A 2.49 kg battery, 206 mm long and 64 mm wide, stands on this floor inside a drone, on two sponge pads 30 x 40 mm centred 83 mm to either side of the middle. The floor rests on ledges of two side rails, whose inner edges are 93 mm from the middle, with M3 nuts at x = ±100, y = ±26 mm; the bay is 222 x 73.5 mm. Two 20 mm straps at x = ±75 go round battery and floor together, a hard landing brings about 200 N, and the floor must lift straight out to clear the way to the electronics below (120 a year).

The pads stand close to the ledges, so the floor hardly bends, and a flat plate is enough. Each end takes 100 N about 10 mm from its ledge. Across 64 mm of 1 mm sheet that is 1,000 N mm over 10.7 mm³, or 94 MPa, well under the 276 MPa at which 6061-T6 yields.

The plate is 212 x 66 mm, so it drops into its bay with clearance all round. It is laser-cut and anodised, with no bend and no second operation. Four 3.4 mm holes match the nuts in the ledges, and with four screws out it lifts away; no wiring is fixed to it.

The screws hold the ends flat, so most of that bending stays near the pads, and three triangular windows between them take out weight. A load test must confirm this: with loose ends, the 20 mm of sheet left at the middle would see about 290 MPa.

At each strap the edges are notched 1 mm deep and 24 mm wide. The strap then lies flush with the battery's sides and cannot slide along the plate.

CAD program (build123d, mm):

```python
"""Battery deck. The pack's weight reaches the rails through the pads at its ends."""

from build123d import *

CLEAR = {3: 3.4, 4: 4.5, 6: 6.2, 10: 10.2, 16: 16.2}  # clearance holes
THIN = 1
WINDOW_R = 4
PACK_W = 64
STRAP_W = 20
STRAP_X = 75
DECK_L, DECK_W = 212, PACK_W + 2
DECK_HOLES = tuple((x, y) for x in (100, -100) for y in (-26, 26))
DECK_WINDOWS = (((-56, 26), (-6, 26), (-56, -20)), ((-50, -26), (50, -26), (0, 21)), ((56, 26), (6, 26), (56, -20)))


def cut_outs(corner_lists):
    with BuildSketch() as openings:
        for corners in corner_lists:
            add(Face(Wire.make_polygon(corners)))
        fillet(openings.vertices(), WINDOW_R)
    return openings.sketch


with BuildPart() as deck:
    with BuildSketch():
        RectangleRounded(DECK_L, DECK_W, WINDOW_R)
        with GridLocations(2 * STRAP_X, DECK_W, 2, 2):  # each strap lies in two notches
            Rectangle(STRAP_W + 4, DECK_W - PACK_W, mode=Mode.SUBTRACT)
        add(cut_outs(DECK_WINDOWS), mode=Mode.SUBTRACT)
        with Locations(*DECK_HOLES):
            Circle(CLEAR[3] / 2, mode=Mode.SUBTRACT)
    extrude(amount=THIN)

result = deck.part
```
